A mower's caster fork turns on this upright pin, and the pin also tells when the nose is lifted. Take heights from the fork's top face.

The fork is stainless plate, 4 mm thick, with a 10 mm hole; the joint must be permanent. Two bearings of 10 mm bore, with a spacer between them, fill the height from 4 to 32 mm. Their inner rings are 13.8 mm across. On the ground the fork pushes up against the lower ring. Off the ground, pin and caster, about 4 N, must slide down 10 mm by their own weight and hang there. A magnet, 5 mm across and 3 thick, rides in the top of the pin and must come close under a sensor at 46 mm without touching it. A kerb can push the wheel sideways with 100 N at the ground, 100 mm below the datum. Rain and grit; 4,000 a year, two per mower.

Two needs pull on the diameter: the pin must slide freely through the bearings, and it must survive the kerb. At 9.96 mm it drops through 10 mm bores. The kerb bends it most at the lower bearing: 100 × 104 = 10,400 N mm, or 107 MPa, which 304 stainless carries. I choose 304 because the pin is welded to the fork; free-cutting grades weld badly.

A spigot fills the fork's hole and is welded round from below. Above it a 14 mm collar, 4 high, bears on the fork and carries the lower ring.

The clip's groove starts at 42 mm, which is the top of the bearings plus 10 mm of drop. The pin ends at 44.8 and leaves 1.2 mm to the sensor. The magnet's pocket reaches down behind the groove, where 1.45 mm of wall is left. That is enough, as the clip only carries the caster's own weight.

The model, in CadQuery:

```python
"""Swivel pin. From the fork's top face up; its clip ends the drop, and its top holds the lift magnet."""

import cadquery as cq

SMALL_MAGNET = (5, 3)
MAGNET_SEAT = 5.1
PIVOT_Z = 130
CARRIER_LOW = -26
PIN_CLIP = (8, 16, 1)
FORK_T = 4
FORK_TOP = 100
PIN_SPIGOT = 10
B6900 = (10, 22, 6, 13.8)
SWIVEL_SPACER_L = 16
PIN_SHOULDER, SWIVEL_STACK = PIVOT_Z + CARRIER_LOW - FORK_TOP, 2 * B6900[2] + SWIVEL_SPACER_L  # two bearings and a spacer
CASTER_DROP = 10  # off the ground the pin slides down through its bearings, and its magnet leaves the sensor
PIN_GROOVE = PIN_SHOULDER + SWIVEL_STACK + CASTER_DROP
PIN_TOP, PIN_D, PIN_COLLAR = PIN_GROOVE + 2.8, B6900[0] - 0.04, 14


def turned(*profile):
    """The section of a round piece, from (radius, z) corners."""
    return cq.Workplane("XZ").polyline(profile).close()


r, spigot, collar, groove, clip = PIN_D / 2, PIN_SPIGOT / 2 - 0.03, PIN_COLLAR / 2, PIN_CLIP[0] / 2, PIN_GROOVE + PIN_CLIP[2] + 0.1
pin = (
    turned((0, -FORK_T), (spigot - 0.5, -FORK_T), (spigot, 0.5 - FORK_T), (spigot, 0), (collar, 0), (collar, PIN_SHOULDER), (r, PIN_SHOULDER),
           (r, PIN_GROOVE), (groove, PIN_GROOVE), (groove, clip), (r, clip), (r, PIN_TOP - 0.4), (r - 0.4, PIN_TOP), (0, PIN_TOP))
    .revolve(360, (0, 0, 0), (0, 1, 0))
    .faces(">Z")
    .workplane(origin=(0, 0, PIN_TOP))
    .hole(MAGNET_SEAT, SMALL_MAGNET[1])
)

result = pin
```
